A model car's steering servo needs an upper housing section that closes the gear train, guides the output shaft and mounts the servo. We need 300,000 a year. Datum: z from the servo's bottom, x from its middle, in mm.

- Seam: z 17.6, 28.2 × 14, over a lip 26.48 × 12.28 and 1.5 high, which is cut away at the four corners, beyond x ±10.93 and y ±3.83.
- Car: mounting face z 19.7; four 4 mm posts at 35 × 7.6; clamped thickness 2; end ribs 40 apart.
- Output shaft: 4.8 at x 7.2, plain up to z 27.4, side load 46 N; arm above z 27.9.
- Shaft's lug: 1.6 wide, 4.8 reach, z 22.7 to 24.93, pointing to +x at centre. Commanded ±90°, scatter 9.2°, sensor range ±110°. Stops bear 0.27 N m.
- Gear pins: 1.0 at x −0.2, tip z 26.4; 0.8 at x −6.2, tip z 26.3. Their distance scatters by ±0.055.
- Wheel on the longer pin: 9.66 across, z 23.0 to 24.8.
- Wheel on the output shaft: 11.76 across, z 19.4 to 22.7.
- Gear on the shorter pin: its top, z 24.93, runs against this part.
- Four 1.4 screws at 25.2 × 11 reach z 23.0 from below.

One moulding in PBT-GF30 combines bearing, stops, pin seats and mounting ears, which keeps them in line.

The ears span 39.4 mm. A 4.2 mm hole round each post reaches to 0.1 mm from the ear's end, so the holes are left open outward.

The shaft runs in a 4.88 mm sleeve. Over the 2.1 mm between its lead-in and the end of the plain shaft, 46 N gives 46 / (4.8 × 2.1) = 4.6 MPa. The general roof is at z 25.8, below the pin tips, so a pad and a boss rise to 27.1 over them. Both the pad and the shaft's tower are cored out to keep the walls even. The long pin's seat is round and locates the cover; the short pin's is a slot 0.1 mm longer, which takes up the scatter.

Stop shoulders at ±100° lie outside the commanded travel and its scatter. They are 2.0 mm thick and run into the sleeve. The screws form 4 mm of thread in 1.1 mm holes.

The part in build123d (millimetres):

```python
"""Gear cover."""

from build123d import *

CASE_L, CASE_W, CASE_R = 28.2, 14.0, 0.7
UPPER_SEAM = 17.6
SHOULDER = 25.8
EDGE_R = 0.3
DRAFT = 0.5
WALL, RIB, ROOM_R, FLOOR_R = 0.8, 0.8, 0.4, 0.25
ROOM_L, ROOM_W = CASE_L - 2 * WALL, CASE_W - 2 * WALL
SNUG = 0.02
SLEEVE_PLAY = 0.08  # the nylon shaft swells by 0.02 in it
FLOAT = 0.1  # room behind a part that must not hold a seam open
END_FLOAT, GAP = 0.15, 0.3  # whole end float on each axis, and room between wheels that pass: 0.12 of it is left at the worst
LEAD_IN = 0.3
DIMPLE_D = 1.7
DIMPLE_DEPTH = 0.2
PAD_DIMPLE_X = -5.0
SCREW_INSET = 1.5
SCREW_DX, SCREW_DY = CASE_L - 2 * SCREW_INSET, CASE_W - 2 * SCREW_INSET
CLEAR_D, PILOT_D, PILOT_FROM, PILOT_TO, CORNER_R = 1.5, 1.1, 19.0, 23.8, 1.55
CORNER = SCREW_INSET + CORNER_R
EAR_Z, EAR_T, EAR_SPAN, EAR_R = 19.7, 2.0, 39.4, 0.9
EAR_HOLE_D, EAR_HOLE_DX, EAR_HOLE_DY, EAR_MOUTH = 4.2, 35.0, 7.6, 2.6
EAR_MARK_D, EAR_MARK_DEPTH = 2.0, 0.1  # ejector marks under the ears
SLOPE_RUN, SLOPE_DROP = 2.2, 1.1
PAD_X, PAD_L, PAD_W, PAD_R, PAD_TOP, PAD_EDGE_R = -6.5, 9.4, 12.8, 0.4, 27.1, 0.2
TOWER_FLAT, COLLAR_D, COLLAR_TOP = 5.8, 9.0, 27.6
PIN_BOSS_D, PIN_BOSS_BLEND = 3.6, 0.2
ROOF, HIGH_ROOF = SHOULDER - WALL, PAD_TOP - WALL
STAGES = [(0.3, 7, 33, 0.8), (0.3, 9, 31, 0.9), (0.35, 8, 26, 1.8), (0.45, 8, 25, 3.3)]
INNER_CENTRES, OUTPUT_CENTRES = 6.0, 7.4  # the first three stages, and the last
FACES = [stage[3] for stage in STAGES]
OUTPUT_X = 7.2
CENTRE_X = OUTPUT_X - OUTPUT_CENTRES
MOTOR_X = CENTRE_X - INNER_CENTRES
GEAR1_Z = 17.1
GEAR2_Z = GEAR1_Z + FACES[0] + GAP
GEAR3_Z = OUTPUT_Z = GEAR2_Z + FACES[1] + GAP
WHEEL3_Z = OUTPUT_Z + FACES[3] + GAP
STACK_FLOAT = END_FLOAT / 3
GEAR3_TOP = WHEEL3_Z + FACES[2]
CENTRE_PIN_D, CENTRE_PIN_L, CENTRE_PIN_Z = 1.0, 12.0, 14.4
SHORT_PIN_D, SHORT_PIN_L, SHORT_PIN_Z = 0.8, 7.2, 19.1
SEAT_SLOT = 0.1  # the short pin's seat in the cover is this much longer than wide, along the line of the pins
SEAT_D = 2.6
SHAFT_D = 4.8
SLEEVE_D = 6.6  # upper bearing, moulded in the tower
LUG_W = 1.6
STOP_FROM = 2.2
STOP_T = 2.0
STOP_BORE = 5.6
STOP_ANGLE = 100
STOP_RELIEF_D = 10.1  # room for the wheel of gear 3 behind the stops
ON = (Align.CENTER, Align.CENTER, Align.MIN)
UNDER = (Align.CENTER, Align.CENTER, Align.MAX)
RIGHTWARD, LEFTWARD = (Align.MIN, Align.CENTER), (Align.MAX, Align.CENTER)


def upward(z):
    return Plane.XY.offset(z)


def downward(z):
    return Plane(origin=(0, 0, z), x_dir=(1, 0, 0), z_dir=(0, 0, -1))


def corner_bosses(root, height):
    """The four corner bosses, each round about its screw and run out into both walls."""
    with BuildPart(mode=Mode.PRIVATE) as boss:
        with BuildSketch():
            RectangleRounded(2 * CORNER, 2 * CORNER, CORNER_R)
        extrude(amount=height)
        draft(boss.faces().filter_by(Axis.Z, reverse=True), Plane.XY, DRAFT)
    with BuildPart(mode=Mode.PRIVATE) as bosses:
        with Locations(root), GridLocations(CASE_L, CASE_W, 2, 2):
            add(boss.part)
    return bosses.part


def d_shape(diameter, flat):
    """Outline of the tower: half round toward the lead, square toward the motor."""
    with BuildSketch(mode=Mode.PRIVATE) as outline:
        with Locations((OUTPUT_X, 0)):
            Circle(diameter / 2)
            Rectangle(diameter, diameter, align=LEFTWARD, mode=Mode.SUBTRACT)
            Rectangle(flat, diameter, align=LEFTWARD)
        fillet(outline.vertices().group_by(Axis.X)[0], PAD_R)
    return outline.sketch


def seat(diameter, depth):
    """A bore with its lead-in: mouth on z = 0, floor below."""
    with BuildPart(mode=Mode.PRIVATE) as bore:
        Cylinder(diameter / 2, depth, align=UNDER)
        Cone(diameter / 2, diameter / 2 + LEAD_IN, LEAD_IN, align=UNDER)
    return bore.part


def beyond_slope(depth):
    """What lies outside the sloped corner at the motor end, taken so far under the outside."""
    run = Vector(SLOPE_RUN, SLOPE_DROP)
    foot = Vector(-CASE_L / 2, SHOULDER - SLOPE_DROP) + Vector(run.Y, -run.X).normalized() * depth
    with BuildPart(mode=Mode.PRIVATE) as wedge:
        with BuildSketch(Plane.XZ):
            Polygon(foot - run, foot + run * 2, foot + Vector(-run.X, 2 * run.Y), align=None)
        extrude(amount=CASE_W, both=True)
    return wedge.part


def gear_room():
    """The gear chamber, with the seats of the pins and the two stop shoulders"""
    with BuildPart(mode=Mode.PRIVATE) as room:
        with BuildSketch(upward(UPPER_SEAM)):
            RectangleRounded(ROOM_L, ROOM_W, ROOM_R)
        extrude(amount=ROOF - UPPER_SEAM, taper=DRAFT)
        fillet(room.edges().group_by(Axis.Z)[-1], FLOOR_R)
        add(beyond_slope(WALL), mode=Mode.SUBTRACT)
        add(corner_bosses(downward(ROOF), ROOF - UPPER_SEAM), mode=Mode.SUBTRACT)
        # Pad and tower are cored out, round the short pin's boss and the shaft's sleeve, which a rib ties to the centre pin's side
        with BuildSketch(upward(ROOF)):
            with Locations((PAD_X, 0)):
                RectangleRounded(PAD_L - 2 * WALL, PAD_W - 2 * WALL, ROOM_R)
            add(d_shape(PAD_W - 2 * WALL, TOWER_FLAT - WALL))
            with Locations((OUTPUT_X, 0)):
                Circle(SLEEVE_D / 2, mode=Mode.SUBTRACT)
                Rectangle(TOWER_FLAT, RIB, align=LEFTWARD, mode=Mode.SUBTRACT)
        extrude(amount=HIGH_ROOF - ROOF)
        with Locations((MOTOR_X, 0, ROOF)):
            Cylinder(SEAT_D / 2, HIGH_ROOF - ROOF, align=ON, mode=Mode.SUBTRACT)
        # The lug of the output gear meets these shoulders; they run into the sleeve, and stand clear of the shaft and of gear 3
        with BuildSketch(upward(WHEEL3_Z)):
            for side in (-1, 1):
                with Locations(Location((OUTPUT_X, 0), side * STOP_ANGLE)), Locations((STOP_FROM, side * (LUG_W + STOP_T) / 2)):
                    Rectangle(CASE_W / 2 - STOP_FROM, STOP_T, align=RIGHTWARD)
            with Locations((OUTPUT_X, 0)):
                Circle(STOP_BORE / 2, mode=Mode.SUBTRACT)
        extrude(amount=HIGH_ROOF - WHEEL3_Z, mode=Mode.SUBTRACT)
        with Locations((CENTRE_X, 0, WHEEL3_Z)):
            Cylinder(STOP_RELIEF_D / 2, ROOF - WHEEL3_Z, align=ON)
        with Locations((CENTRE_X, 0, GEAR3_TOP + STACK_FLOAT)):
            Cylinder(SEAT_D / 2, WALL, align=ON, mode=Mode.SUBTRACT)
    return room.part


with BuildPart() as cover:
    with BuildSketch(upward(EAR_Z)):
        RectangleRounded(CASE_L, CASE_W, CASE_R)
    extrude(amount=SHOULDER - EAR_Z, taper=DRAFT)
    add(beyond_slope(0), mode=Mode.SUBTRACT)
    fillet([e for e in cover.edges() if e.bounding_box().min.Z > EAR_Z + EAR_T], EDGE_R)
    with BuildSketch(downward(EAR_Z)):
        RectangleRounded(CASE_L, CASE_W, CASE_R)
    extrude(amount=EAR_Z - UPPER_SEAM, taper=DRAFT)
    # Ears, each with two open-sided holes
    with BuildSketch(upward(EAR_Z)):
        RectangleRounded(EAR_SPAN, CASE_W, EAR_R)
    extrude(amount=EAR_T, taper=DRAFT)
    with BuildSketch(upward(EAR_Z)):
        with GridLocations(EAR_HOLE_DX, EAR_HOLE_DY, 2, 2):
            Circle(EAR_HOLE_D / 2)
        with GridLocations(EAR_SPAN, EAR_HOLE_DY, 2, 2):
            Rectangle(EAR_SPAN - EAR_HOLE_DX, EAR_MOUTH)
    extrude(amount=EAR_T, mode=Mode.SUBTRACT)
    with Locations(upward(EAR_Z)), GridLocations(EAR_HOLE_DX, 0, 2, 1):
        Cylinder(EAR_MARK_D / 2, EAR_MARK_DEPTH, align=ON, mode=Mode.SUBTRACT)
    # Pad over gear 2, tower and collar round the shaft, and the boss over the centre pin, which runs into both
    with BuildSketch(upward(SHOULDER)) as crown:
        with Locations((PAD_X, 0)):
            RectangleRounded(PAD_L, PAD_W, PAD_R)
        add(d_shape(PAD_W, TOWER_FLAT))
        with Locations((CENTRE_X, 0)):
            Circle(PIN_BOSS_D / 2)
        fillet(crown.vertices().sort_by_distance((CENTRE_X, 0))[:4], PIN_BOSS_BLEND)
    extrude(amount=PAD_TOP - SHOULDER)
    fillet(cover.edges().group_by(Axis.Z)[-1], PAD_EDGE_R)
    with Locations((OUTPUT_X, 0, PAD_TOP)):
        Cylinder(COLLAR_D / 2, COLLAR_TOP - PAD_TOP, align=ON)
    fillet(cover.edges().group_by(Axis.Z)[-1], PAD_EDGE_R)
    with Locations((PAD_DIMPLE_X, 0, PAD_TOP)):
        Cone(DIMPLE_D / 2 - DIMPLE_DEPTH, DIMPLE_D / 2, DIMPLE_DEPTH, align=UNDER, mode=Mode.SUBTRACT)
    add(gear_room(), mode=Mode.SUBTRACT)
    # The shaft's bearing, and the seat of the centre pin, which dowels the cover to the deck
    seats = [(OUTPUT_X, ROOF, SHAFT_D + SLEEVE_PLAY, COLLAR_TOP),
             (CENTRE_X, GEAR3_TOP + STACK_FLOAT, CENTRE_PIN_D + SNUG, CENTRE_PIN_Z + CENTRE_PIN_L + FLOAT)]
    for x, mouth, diameter, floor in seats:
        with Locations(downward(mouth)), Locations((x, 0)):
            add(seat(diameter, floor - mouth), mode=Mode.SUBTRACT)
    # The short pin's seat is a slot: it takes up the scatter of the pins' distance, and bears the teeth's force on its flanks
    with BuildSketch(upward(ROOF)), Locations((MOTOR_X, 0)):
        SlotCenterToCenter(SEAT_SLOT, SHORT_PIN_D + SNUG)
    extrude(amount=SHORT_PIN_Z + SHORT_PIN_L + FLOAT - ROOF, mode=Mode.SUBTRACT)
    with BuildSketch(upward(ROOF)), Locations((MOTOR_X, 0)):
        SlotCenterToCenter(SEAT_SLOT, SHORT_PIN_D + SNUG + 2 * LEAD_IN)
    extrude(amount=LEAD_IN, taper=45, mode=Mode.SUBTRACT)
    # Stepped holes in which the case screws form their threads
    with Locations(upward(UPPER_SEAM)), GridLocations(SCREW_DX, SCREW_DY, 2, 2):
        Cylinder(CLEAR_D / 2, PILOT_FROM - UPPER_SEAM, align=ON, mode=Mode.SUBTRACT)
        Cylinder(PILOT_D / 2, PILOT_TO - UPPER_SEAM, align=ON, mode=Mode.SUBTRACT)

result = cover.part
```
